A pupil holds this plate in one hand and works a small crane with two switch levers. Everything in the controller is fixed to it. Its face may be at most 100 x 40 mm.

Datum: the middle of the plate's left end.
- Cell holder, behind: 58 x 32 mm, flush with the left end. Its two holes for 2 mm screws are at x 32.5, y ±7.7.
- Circuit board, behind: 18 x 34 mm, centred at x 78. Its two 2.7 mm holes are at x 76, y ±14.3.
- On the board, two switches and a lamp must reach through to the front. The switches cover x 71.6 to 84.4 and y ±10.5.
- Two 1.1 mm wires from the holder come round the board's left edge to its front. The motor's twin lead also leaves at the front.

The fingers press with about 0.5 N. Dry rooms, 3,000 a year.

The loads are only a hand's grip and half a newton on a lever, so the plate's layout matters more than its strength. I laser-cut it from 2.5 mm MDF, 88 x 35 mm with 2 mm corners. That just covers the holder and the board.

One window, 19 x 22.5 mm, lets the switches and the lamp through. It starts at x 66.5, while the board starts at x 69. The 2.5 mm gap between them passes the holder's 1.1 mm wires, and the motor lead leaves through the same window.

Two 2.7 mm holes take M2.5 screws for the board. They sit between the window and the long edges, with 1.7 mm of wood on the window side.

The holder's screws come through a cross-shaped slot, 2.8 mm wide. At y ±7.7 it narrows to 2.2 mm over a length of 3 mm, which gives each small M2 nut more wood to sit on.

The model, in FreeCAD:

```python
"""Controller plate."""

import FreeCAD as App
import Part
from FreeCAD import Vector

T = 2.5
PAD_L, PAD_W, PAD_R = 88, 35, 2
CROSS_X, CROSS_L, CROSS_H, CROSS_W = 32.5, 28, 24.5, 2.8
NUT_SEAT_L, HOLDER_HOLE_D = 3, 2.2  # under each nut the slot narrows to the screw
WINDOW_X, WINDOW_L, WINDOW_H = 76, 19, 22.5
BOLT_Y, BOLT_HOLE_D = 14.3, 2.7
CELL_Y = 7.7


def block(length, width, x, y):
    return Part.makeBox(length, width, T, Vector(x - length / 2, y - width / 2, 0))


def slot(length, width):
    r = width / 2
    x = length / 2 - r
    edges = [
        Part.LineSegment(Vector(-x, -r, 0), Vector(x, -r, 0)).toShape(),
        Part.Arc(Vector(x, -r, 0), Vector(x + r, 0, 0), Vector(x, r, 0)).toShape(),
        Part.LineSegment(Vector(x, r, 0), Vector(-x, r, 0)).toShape(),
        Part.Arc(Vector(-x, r, 0), Vector(-x - r, 0, 0), Vector(-x, -r, 0)).toShape(),
    ]
    return Part.Face(Part.Wire(edges)).extrude(Vector(0, 0, T))


part = block(PAD_L, PAD_W, PAD_L / 2, 0)
part = part.makeFillet(PAD_R, [e for e in part.Edges if e.BoundBox.ZLength > T / 2])

center = Vector(CROSS_X, 0, 0)
part = part.cut(slot(CROSS_L, CROSS_W).translated(center))
upright = slot(CROSS_H, CROSS_W).rotated(Vector(0, 0, 0), Vector(0, 0, 1), 90)
part = part.cut(upright.translated(center))
for y in (-CELL_Y, CELL_Y):
    part = part.fuse(block(CROSS_W, NUT_SEAT_L, CROSS_X, y))
    part = part.cut(block(HOLDER_HOLE_D, NUT_SEAT_L, CROSS_X, y))

part = part.cut(block(WINDOW_L, WINDOW_H, WINDOW_X, 0))
for y in (BOLT_Y, -BOLT_Y):
    part = part.cut(Part.makeCylinder(BOLT_HOLE_D / 2, T, Vector(WINDOW_X, y, 0)))

result = part.removeSplitter()
Part.show(result)
```
